Inside a robot's waist, a fixed pipe keeps a 20 mm cable harness away from gears and grease while the turret turns round it by ±170° at up to 150°/s. Heights are from the floor of its seat in the base, a recess 78 mm across and 6 mm deep over a 44 mm hole. A reducer part above leaves a room 76 mm across up to 14 mm, then closes to a 50.2 mm bore up to 29 mm, where an O-ring for a 50 mm pipe seals at 21 mm. From 29 to 108 mm a gear sleeve with a 53 mm bore spins round the pipe at 800 rpm. The turret's 50 mm shaft seal touches at about 110 mm, and the turret's roof begins at 114 mm. Yearly need: 1,500.

Both seals call for a 50 mm outside, and the harness wants the widest smooth bore, so the pipe is 50 over 44 mm. That leaves 12 mm all round the harness and 1.5 mm to the spinning sleeve.

It is turned from C45 tube. The upper seal's lip rubs on it at every waist move, so that track is induction-hardened and ground; C45 takes this without case-hardening. The rest is blackened.

A flange 78 mm across and 6 mm thick fills the recess flush and centres the pipe with 0.04 mm of play. Four M5 screws on a 64 mm circle hold it from above. Their heads reach out to 72.5 mm, inside the 76 mm room.

The pipe is 113.5 mm long. It covers the seal's lip fully and stops 0.5 mm short of the turret's roof. A 0.8 mm chamfer at the top leads the seal on, and one inside spares the cables.

CAD program (build123d, mm):

```python
"""Cable pipe. Heights here run from the base's foot, so the floor of the pipe's seat lies at z = 231."""

import math
from collections import namedtuple
from build123d import *

PLAY = 0.04
PITCH = {3: 0.5, 4: 0.7, 5: 0.8, 6: 1, 8: 1.25, 10: 1.5, 12: 1, 16: 2, 20: 1.5}  # M12 and M20 are the fine threads of fittings
CLEARANCE = {3: 3.4, 4: 4.5, 5: 5.5, 6: 6.6, 8: 9, 10: 11, 16: 18, 20: 22}  # ISO 273
COUNTERBORE = {4: 7.5, 5: 9.5, 6: 11, 10: 18, 16: 32}
WAYS = {"+X": (1, 0, 0), "-X": (-1, 0, 0), "+Y": (0, 1, 0), "-Y": (0, -1, 0), "+Z": (0, 0, 1), "-Z": (0, 0, -1)}
Holes = namedtuple("Holes", "kind way level spots d depth through head sink", defaults=(False, 0, 0))
Round = namedtuple("Round", "outside inside edge", defaults=((), 0.5))  # steps of (diameter, from, to) along z, and the chamfer
Bearing = namedtuple("Bearing", "bore outer width")
MARK_W, MARK_DEPTH = 1.5, 1.2


def ring(d, count, start=0, centre=(0, 0)):
    return polar(d, [start + 360 * k / count for k in range(count)], centre)


def polar(d, angles, centre=(0, 0)):
    return [(centre[0] + d / 2 * math.cos(math.radians(a)), centre[1] + d / 2 * math.sin(math.radians(a))) for a in angles]


def cleared(way, level, spots, size, depth, sink=0):
    return Holes("drill", way, level, spots, CLEARANCE[size], depth, True, COUNTERBORE[size] if sink else 0, sink)


J1_CARRIER_Z = 237
PIPE_SEAL = Bearing(50, 62, 5)
BACKLASH = 0.1
PIPE_BORE, PIPE_FLANGE_D, PIPE_SEAT_Z, PIPE_SPOTS = 44, 78, 231, ring(64, 4, 45)
PIPE = Round([(PIPE_FLANGE_D - PLAY, PIPE_SEAT_Z, J1_CARRIER_Z), (PIPE_SEAL.bore, J1_CARRIER_Z, 344.5)], [(PIPE_BORE, PIPE_SEAT_Z, 344.5)], 0.8)
PIPE_HOLES = [cleared("-Z", PIPE_SEAT_Z, PIPE_SPOTS, 5, J1_CARRIER_Z - PIPE_SEAT_Z)]


def plane(way, level, spot=(0, 0)):
    """A plane that looks along way. Its x is the frame's y on an X face and the frame's x on the others."""
    origin = list(spot)
    origin.insert("XYZ".index(way[1]), level)
    return Plane(tuple(origin), (0, 1, 0) if way[1] == "X" else (1, 0, 0), WAYS[way])


def belt(circles, grow=0):
    """The outline of a belt that runs anticlockwise round circles (u, v, radius)."""
    circles = [(Vector(u, v), r + grow) for u, v, r in circles]
    runs = []
    for (a, ra), (b, rb) in zip(circles, circles[1:] + circles[:1]):
        out = (b - a).normalized().rotate(Axis.Z, -math.degrees(math.acos((ra - rb) / (b - a).length)))
        runs.append((a + out * ra, b + out * rb))
    with BuildSketch(mode=Mode.PRIVATE) as outline:
        with BuildLine():
            for (start, end), (following, _) in zip(runs, runs[1:] + runs[:1]):
                Line(start, end)
                TangentArc(end, following, tangent=end - start)
        make_face()
    return outline.sketch


def slab(outline, axis, start, end, draft=0, edge=0):
    """An outline drawn out along an axis from start to end, narrowing by draft, its far edge rounded."""
    on = plane({"X": "+X", "Y": "-Y", "Z": "+Z"}[axis], start)
    way = Vector(WAYS["+" + axis]) * math.copysign(1, end - start)
    face = on.location * outline.face()
    with BuildPart(mode=Mode.PRIVATE) as part:
        extrude(face if face.normal_at().dot(way) > 0 else -face, abs(end - start), taper=draft)
        if edge:
            fillet(part.faces().sort_by(Axis((0, 0, 0), way))[-1].edges(), edge)
    return part.part


def cut(*solids):
    add(solids, mode=Mode.SUBTRACT)


def drill(patterns, frame=Location()):
    """Cuts hole patterns. Under a blind thread the tap drill goes three pitches deeper."""
    tools = []
    for h in patterns:
        steps = [(h.head, -0.5, h.sink), (h.d, h.sink, h.depth)] if h.sink else [(h.d, -0.5, h.depth)]
        if h.kind == "tap" and not h.through:
            steps.append((round(h.d - PITCH[h.d] + 0.01, 1), h.depth, h.depth + 3 * PITCH[h.d]))
        tool = revolved([(0, 0.5), *[(d / 2, -z) for d, *ends in steps for z in ends], (0, -steps[-1][2])])
        tools += [frame * plane(h.way, h.level, spot).location * tool for spot in h.spots]
    cut(*tools)


def engrave(marks):
    for m in marks:
        outward = 1 if m.way[0] == "+" else -1
        cut(slab(belt([(*m.start, MARK_W / 2), (*m.end, MARK_W / 2)]), m.way[1], m.level + outward / 2, m.level - outward * MARK_DEPTH))


def revolved(points):
    with BuildPart(mode=Mode.PRIVATE) as part:
        with BuildSketch(Plane.XZ):
            Polygon(*points, align=None)
        revolve(axis=Axis.Z)
    return part.part


def stepped(steps, edge, side):
    """Radius and z along the outside (side 1) or the bore (side -1) of a turned piece, each free corner chamfered."""
    points = []
    for k, (d, start, end) in enumerate(steps):
        r = d / 2
        free = [n not in range(len(steps)) or min(side * (d - steps[n][0]), end - start) > 2 * edge + 0.2 for n in (k - 1, k + 1)]
        points += [(r - side * edge, start), (r, start + edge)] if free[0] else [(r, start)]
        points += [(r, end - edge), (r - side * edge, end)] if free[1] else [(r, end)]
    return points


def turned(shape):
    outside = stepped(shape.outside, shape.edge, 1)
    inside = stepped(shape.inside, shape.edge, -1) or [(0, outside[0][1]), (0, outside[-1][1])]
    if inside[0][1] > outside[0][1]:  # a blind recess
        inside = [(0, outside[0][1]), (0, inside[0][1]), (inside[1][0], inside[0][1]), *inside[2:]]
    return revolved(outside + inside[::-1])


def backlash(gear):
    """What comes off a gear's teeth: half of its mesh's play."""
    return BACKLASH * gear.module / 2


def hob(gear):
    """Cuts involute teeth of 20 degrees, with a tooth on +x."""
    m, z, pressure = gear.module, gear.teeth, math.radians(20)
    pitch, base, root, tip = m * z / 2, m * z / 2 * math.cos(pressure), m * (z / 2 - 1.25), m * (z / 2 + 1.1)

    def flank(r, side):
        roll = math.acos(min(base / r, 1))
        tooth = (math.pi * m / 2 - backlash(gear)) / (2 * pitch) + math.tan(pressure) - pressure - math.tan(roll) + roll
        return polar(2 * r, [side * math.degrees(math.pi / z - tooth)])[0]

    low = max(base, root)
    with BuildSketch(Plane.XY.offset(gear.start), mode=Mode.PRIVATE) as gap:
        with BuildLine():
            for side in (1, -1):
                ThreePointArc(flank(low, side), flank(pitch, side), flank(tip, side))
                if low > root:
                    Line(flank(root, side), flank(low, side))
            Line(flank(root, 1), flank(root, -1))
            ThreePointArc(flank(tip, 1), (tip + m / 4, 0), flank(tip, -1))
        make_face()
    tool = Solid.extrude(gap.sketch.face(), (0, 0, gear.end - gear.start))
    cut(*[Rot(0, 0, (k + 0.5) * 360 / z) * tool for k in range(z)])


def keyway(blank, key):
    d, start, end = blank.inside[0]
    cut(Solid.make_box(d / 2 + key.hub, key.side, end - start, Plane((0, -key.side / 2, start))))


shape = PIPE
holes = PIPE_HOLES
gear = None
key = None
marks = ()

with BuildPart() as piece:
    add(turned(shape))
    if holes:
        drill(holes)
    if gear:
        hob(gear)
    if key:
        keyway(shape, key)
    engrave(marks)

result = piece.part
```
